- Left half of the gearbox in a walking toy robot; it also carries the legs and the motor.
- Datum: hip axis in the joint plane; x back, y up, z outward.
- Hip rod: 3.5 mm, with up to 110 N from a leg at z 24.
- Crank hub: 6 mm at (0, 14); its disc starts at z 8.35. The 18.7 mm output gear on that axis ends at z 6.3, its clip at 6.8.
- Gear shaft: 2 × 16 mm at (−6.5, 23.4). The double gear on it is 13 mm across at most and ends at z 6.8.
- Link rod: 3.5 mm at (7.5, −5.5), with a collar 4.6 across and 2 long centred on the joint.
- Motor: upright at x 2.5, base at y 31.6; 25 long, 20.1 wide, 15.1 deep. Under its base are a boss 6.1 mm across and a 7 mm worm that reaches down to y 20.2.
- Right half: screw posts at (6.4, 1.3), (−4.8, −4.8), (−9.1, 51.6).
- The torso presses down with 25 N at y 54.4, z 11.4 to 13.7.
- A circuit board's back at x −10.5, y 40.2 needs support against 30 N, shared with the right half.
- The leg's bar starts at z 11.2.
- 200,000 a year.

Every axis has to keep its place to the next, so one ABS moulding holds them all. Its wall is 1.2 mm thick, from z 7 to 8.2, between the clip and the crank's disc.

The hip rod needs more length than that wall gives. A boss reaches from z 6 to 11.1. With one leg loaded it takes 110 × 32.5 / 17 = 210 N, or 12 MPa on 3.5 × 5.1 mm. The crank hub runs straight in the wall, with 0.15 mm of play. The gear shaft lies in a blind boss, and a pocket traps the link rod's collar, so neither needs a clip.

Above, a cradle holds the motor with about 0.05 mm of room at its sides, and a lid keeps the worm's thrust from lifting it. A vent lets heat out. A ledge 7 mm wide and 2 mm high takes the torso's push at 14 MPa even if it all lands on the outer edge. A 1 mm fin, 10 mm high, backs the board.

The screws enter from this side, the lower two in wells.

CAD program (CadQuery, mm):

```python
"""Gearbox left. X back, Y up and Z outward as in the brief, but the origin lies on the floor: the hip axis is at (-1.5, 85)."""

import math
import cadquery as cq

WALL = 1.4
CORE_DRAFT = 0.6  # of bosses, wells and ribs
SHUT_OFF = 3  # lean of a window's edges, beside which cavity and core shut on each other
CORNER_R = 0.6  # of inside corners, half a wall
RIB = 1.0
FAR = 30  # reaches out of any half shell
SLIP = 0.1  # play of laid-in pieces
RUN, PLAY = 0.15, 0.2  # running play at shafts and journals, and between other mouldings
CLEAR_D, BOSS_D, WELL_D = 2.5, 4.6, 4.9
SPIGOT = 0.8  # each screw boss enters the other half and locates it
SEAT = SPIGOT + WALL  # floor of a screw well
SHAFT_D, ROD_D = 2, 3.5
GEAR_SHAFT_L = 16
HIP_Y = -1.5
HIP_Z = 85
LINK_OFFSET = (7.5, -5.5)  # the link rod from the hip axis
CRANK_RISE = 14
CRANK_Z = HIP_Z + CRANK_RISE
BUTTON_Z = 125.2
BOARD_T = 1
BOARD_Z = BUTTON_Z
BOARD_FACE = 13
BOARD_BACK = BOARD_FACE - BOARD_T
PIN_BOSS_D = 4.2
ROD_BOSS_D = 7
MODULE = 0.5
WHEEL_TEETH = 24
PINION_TEETH = 10
GEAR_TEETH = 36
WORM_PITCH_D = 6
MOTOR_Y, MOTOR_Z = 1, 116.6
MOTOR_D = 20.1
MOTOR_FLATS = 15.1
MOTOR_L = 25
MOTOR_BOSS_D = 6.1
COMPOUND_Y = MOTOR_Y - (WORM_PITCH_D + MODULE * WHEEL_TEETH) / 2
SPUR_CENTRES = MODULE * (PINION_TEETH + GEAR_TEETH) / 2 - 0.06  # under load the bearings' play opens it
COMPOUND_Z = CRANK_Z + math.sqrt(SPUR_CENTRES ** 2 - (HIP_Y - COMPOUND_Y) ** 2)
GEARBOX = [(-10.4, 76.2), (9.7, 76.2), (9.7, MOTOR_Z), (-12, MOTOR_Z), (-16.2, 112), (-16.2, 106), (-13.2, 100), (-12.6, 93), (-10.4, 84)]
GEARBOX_IN, GEARBOX_WALL = 7, 1.2
CRADLE_WALL, CRADLE_LID, CRADLE_LEDGE, CRADLE_VENT = 1.1, 7.4, 139.4, (9, 119.5, 135.5)  # the lid's inner edge; the vent's width, from, to
CRADLE_X, LEDGE_W, MOTOR_TOP = MOTOR_D / 2 + CRADLE_WALL, 2.6, MOTOR_Z + MOTOR_L
GEARBOX_OUT = GEARBOX_IN + GEARBOX_WALL
GEARBOX_SCREWS = [(4.9, 86.3), (-6.3, 80.2), (-10.6, 136.6)]
CRANKSHAFT_END = 10
CRANK_HUB_D = 6
CRANK_OUT = CRANKSHAFT_END + 1
BAR_IN = CRANK_OUT + PLAY
ROD_COLLAR_D = 4.6
ROD_COLLAR_L = 2


def rod(x, y, z0, z1, d, draft=0.0):
    """A round along Z, d across at z0; it narrows toward z1 by the draft."""
    start, way, long = cq.Vector(x, y, z0), cq.Vector(0, 0, z1 - z0), abs(z1 - z0)
    if not draft:
        return cq.Workplane(obj=cq.Solid.makeCylinder(d / 2, long, start, way))
    return cq.Workplane(obj=cq.Solid.makeCone(d / 2, d / 2 - long * math.tan(math.radians(draft)), long, start, way))


def motor_rod(y0, y1, d):
    """A round along the motor's axis, which lies in the parting face."""
    return cq.Workplane("XZ", origin=(MOTOR_Y, y0, 0)).circle(d / 2).extrude(y0 - y1)


def rect(x0, x1, y0, y1):
    return [(x0, y0), (x1, y0), (x1, y1), (x0, y1)]


def outline(points, z, grow=0.0, radius=0.0):
    """A closed outline through the counterclockwise points, moved outward by grow, with round corners."""
    corners = [cq.Vector(*p) for p in points]
    ways = [(b - a).normalized() for a, b in zip(corners, corners[1:] + corners[:1])]
    moved = [p + cq.Vector(a.y + b.y, -a.x - b.x) * (grow / (1 + a.dot(b))) for p, a, b in zip(corners, ways[-1:] + ways, ways)]
    wire = cq.Wire.makePolygon(moved, close=True)
    if radius:
        wire = wire.fillet2D(radius, wire.Vertices())
    return wire.moved(cq.Location((0, 0, z)))


def prism(points, z0, z1, draft=CORE_DRAFT, grow=0.0, radius=0.0):
    """An outline at z0 drawn to z1; it narrows on the way by the draft."""
    start = outline(points, z0, grow, radius)
    if not draft:
        return cq.Workplane(obj=cq.Solid.extrudeLinear(start, [], cq.Vector(0, 0, z1 - z0)))
    end = outline(points, z1, grow - abs(z1 - z0) * math.tan(math.radians(draft)), radius)
    return cq.Workplane(obj=cq.Solid.makeLoft([start, end], True))


def window(points, head, foot=-1):
    """An opening in a side wall. It has that outline at its head, and widens toward the parting."""
    return prism(points, head, foot, -SHUT_OFF)


def rib(x0, x1, y0, y1, start=0.0):
    """A rib that hangs from a shell's roof down to start."""
    return prism(rect(x0, x1, y0, y1), start, FAR, -CORE_DRAFT)


def coved(room, end=">Z"):
    """A room or pocket with round corners at its far end."""
    return room.faces(end).edges().filter(lambda e: e.BoundingBox().zmax > 1).fillet(CORNER_R)


def well_wall(x, y):
    return rod(x, y, -3, FAR, WELL_D + 2.2, -CORE_DRAFT)


def well(x, y, seat=SEAT):
    return rod(x, y, seat, FAR, WELL_D, -CORE_DRAFT)


def screw_way(x, y, at=0.0):
    """The socket for the other half's spigot, and the screw's hole."""
    return [rod(x, y, at - 1, at + SPIGOT, BOSS_D - 0.1), rod(x, y, at, at + SEAT, CLEAR_D)]


LINK_ROD = (HIP_Y + LINK_OFFSET[0], HIP_Z + LINK_OFFSET[1])


def motor_section(grow, low, high):
    """The motor's outline, with its flats, from one level to another."""
    can = motor_rod(low - 1, high + 1, MOTOR_D + 2 * grow)
    half_width = MOTOR_FLATS / 2 + grow + 0.06
    return can.intersect(prism(rect(MOTOR_Y - half_width, MOTOR_Y + half_width, low, high), -0.01, FAR / 2, 0.5))


def gearbox_openings():
    bores = [
        rod(HIP_Y, CRANK_Z, 0, GEARBOX_OUT, CRANK_HUB_D + RUN),
        rod(HIP_Y, HIP_Z, BAR_IN, 0, ROD_D + SLIP, -0.5),
        rod(*LINK_ROD, GEARBOX_OUT, 0, ROD_D + SLIP, -0.5),
        rod(*LINK_ROD, -1, ROD_COLLAR_L / 2 + SLIP, ROD_COLLAR_D + PLAY),
    ]
    wide, low, high = CRADLE_VENT
    motor = [
        coved(motor_section(SLIP / 2, MOTOR_Z - SLIP / 2, MOTOR_TOP + PLAY), "<Y"),
        window(rect(-FAR / 3, FAR / 2, MOTOR_TOP - 0.9, MOTOR_TOP + 3), CRADLE_LID),
        prism(rect(MOTOR_Y - wide / 2, MOTOR_Y + wide / 2, low, high), 0, CRADLE_X + 0.5, radius=1.5),
        motor_rod(MOTOR_Z - 3, MOTOR_Z + 1, MOTOR_BOSS_D + SLIP),
    ]
    return [*bores, *motor, *[way for at in GEARBOX_SCREWS for way in screw_way(*at)]]


ear = GEARBOX_SCREWS[-1]

room = coved(prism(GEARBOX, -1, GEARBOX_IN, grow=-GEARBOX_WALL, radius=1))
for at in GEARBOX_SCREWS[:-1]:
    room = room.cut(well_wall(*at))
x, y = GEARBOX_SCREWS[1]
room = (
    room
    .cut(rod(HIP_Y, HIP_Z, GEARBOX_IN - 1, FAR, ROD_BOSS_D, -CORE_DRAFT))
    .cut(rod(*LINK_ROD, ROD_COLLAR_L / 2 + SLIP, FAR, ROD_BOSS_D - 0.6, -CORE_DRAFT))
    # ties the rod's boss to the screw's
    .cut(rib(LINK_ROD[0] - 2.5, LINK_ROD[0] + 3.5, LINK_ROD[1], GEARBOX_SCREWS[0][1], ROD_COLLAR_L / 2 + SLIP))
    # ties the boss into its corner
    .cut(rib(x - WELL_D, x, y - WELL_D, y, -2))
)

below = cq.Workplane("XY", origin=(0, MOTOR_Z, -FAR / 2)).box(100, 100, FAR)
cradle = motor_section(CRADLE_WALL, MOTOR_Z - GEARBOX_WALL, MOTOR_TOP + PLAY + CRADLE_WALL).cut(below)

half = (
    prism(GEARBOX, 0, GEARBOX_OUT, radius=2)
    .union(cradle)
    # the torso's ribs bear on this ledge
    .union(prism(rect(MOTOR_Y - 3.5, MOTOR_Y + 3.5, CRADLE_LEDGE - 2, CRADLE_LEDGE), CRADLE_X - 1, CRADLE_X + LEDGE_W, 0))
    # and the board on this fin, behind its push switch
    .union(prism(rect(SLIP / 2 - BOARD_BACK, MOTOR_Y - MOTOR_FLATS / 2 - 0.4, BOARD_Z - 5, BOARD_Z + 5), 0, RIB, 0))
    .union(rod(HIP_Y, HIP_Z, GEARBOX_IN, BAR_IN - SLIP, ROD_BOSS_D, CORE_DRAFT))
    .union(prism(rect(ear[0] - 2.6, MOTOR_Y - MOTOR_FLATS / 2 - 0.4, ear[1] - 2.5, ear[1] + 2.5), 0, SEAT, 0, radius=1.5))
    .union(rod(COMPOUND_Y, COMPOUND_Z, GEARBOX_IN, GEAR_SHAFT_L / 2 + 1.2, PIN_BOSS_D))
    .cut(room)
    .cut(rod(COMPOUND_Y, COMPOUND_Z, 0, GEAR_SHAFT_L / 2 + SLIP, SHAFT_D + SLIP / 2))
)
for at in GEARBOX_SCREWS[:-1]:
    half = half.cut(well(*at))
for opening in gearbox_openings():
    half = half.cut(opening)

result = half
```
